- Holds the slotted light sensor that marks the home angle of a motor-driven measuring table. The chuck's repeatable error is subtracted from that angle on.
- Datum: the table's spindle axis and the underside of the 12 mm aluminium deck.
- Vane: 1.5 mm thick, turns with the spindle at 59 mm radius, its middle 97.75 mm below the deck.
- Sensor: base 26 × 13 mm with two M3 clearance holes 19 mm apart. Its slot lies midway between them, is 5 mm wide along their line and runs from 6.5 to 15.5 mm above the base. The vane must pass through it without touching.
- Deck: may be tapped from below, 55 to 95 mm from the axis. Nearer in, the spindle housing's flange fills a 49 mm radius.
- Load: a 6 g sensor. The sensor must not shift along the vane's path.
- Dry space inside the housing; 100 a year.

The sensor has to hang almost 98 mm under the deck and stay put in the direction in which the vane travels. One L of 2 mm DC01, laser cut, bent once and zinc plated, does this without tooling.

- **Leg:** 32 mm wide, with its broad face toward the spindle. Its width therefore lies along the vane's path, where it is (32/2)² = 256 times stiffer than across the sheet.
- **Radius:** the leg's face stands 67.5 mm from the axis. The slot's floor is then at 61 mm, 2 mm beyond the vane's tip. In height the vane has 1.75 mm on each side.
- **Foot:** 24 mm long and turned outward. Turned inward it would reach a 45.5 mm radius and hit the housing's flange. Outward, its two M4 screws are also clear of sensor and vane for a key from below.
- **Sensor holes:** 4.2 mm, for M3 press nuts, because 2 mm of sheet holds only four turns of M3 thread.

CAD program (OpenSCAD, mm):

```openscad
// Home bracket. Hangs under the deck and carries the home sensor.
// Origin on the deck's underside, at the leg's face; the spindle's axis is 67.5 mm away toward -X.

$fn = 96;
eps = 0.01;

CLEARANCE_4 = 4.5;
CLINCH_3 = [4.2, 6.3, 1.5];  // shank, body, height
SHEET = 1.5;
THICK_SHEET = 2;
RIM_Z = 168;
BEARING_7205 = [25, 52, 15, 33.6];
BEARING_W = BEARING_7205[2];
SPACER_L = 35;
STACK_TOP = RIM_Z - 1;
STACK_FOOT = STACK_TOP - 2 * BEARING_W - SPACER_L;
COLLAR_L = 10;
TABLE_PULLEY_Z = STACK_FOOT - COLLAR_L;
PULLEY_L = 21;
VANE_Z = TABLE_PULLEY_Z - PULLEY_L - SHEET;
HOME_BRACKET_W = 32;
HOME_BRACKET_FOOT = 24;
HOME_BRACKET_TOE = 16;
HOME_SCREWS = [[16, -9], [16, 9]];
HOME_DROP = RIM_Z - VANE_Z - SHEET / 2;
SENSOR_HOLES = 19;

function arc(centre, radius, from, to) =
    let (steps = $fn / 4)
    [for (i = [0:steps])
        let (a = from + (to - from) * i / steps)
        centre + radius * [cos(a), sin(a)]];

// Holes from z = 0 down.
module drill(places, diameter, depth) {
    for (place = places)
        translate([place[0], place[1], -depth - eps])
            cylinder(d = diameter, h = depth + 2 * eps);
}

// Section of a folded sheet; the inside radius is one thickness.
module folded(thickness, foot, drop) {
    bend = [2 * thickness, -2 * thickness];
    polygon(concat(
        [[foot, 0]],
        arc(bend, 2 * thickness, 90, 180),
        [[0, -drop], [thickness, -drop]],
        arc(bend, thickness, 180, 90),
        [[foot, -thickness]]
    ));
}

module home_bracket() {
    difference() {
        rotate([90, 0, 0])
            linear_extrude(height = HOME_BRACKET_W, center = true)
                folded(THICK_SHEET, HOME_BRACKET_FOOT, HOME_DROP + HOME_BRACKET_TOE);
        drill(HOME_SCREWS, CLEARANCE_4, THICK_SHEET);
        rotate([0, -90, 0])
            drill([for (i = [-1, 1]) [-HOME_DROP + i * SENSOR_HOLES / 2, 0]], CLINCH_3[0], THICK_SHEET);
    }
}

home_bracket();
```
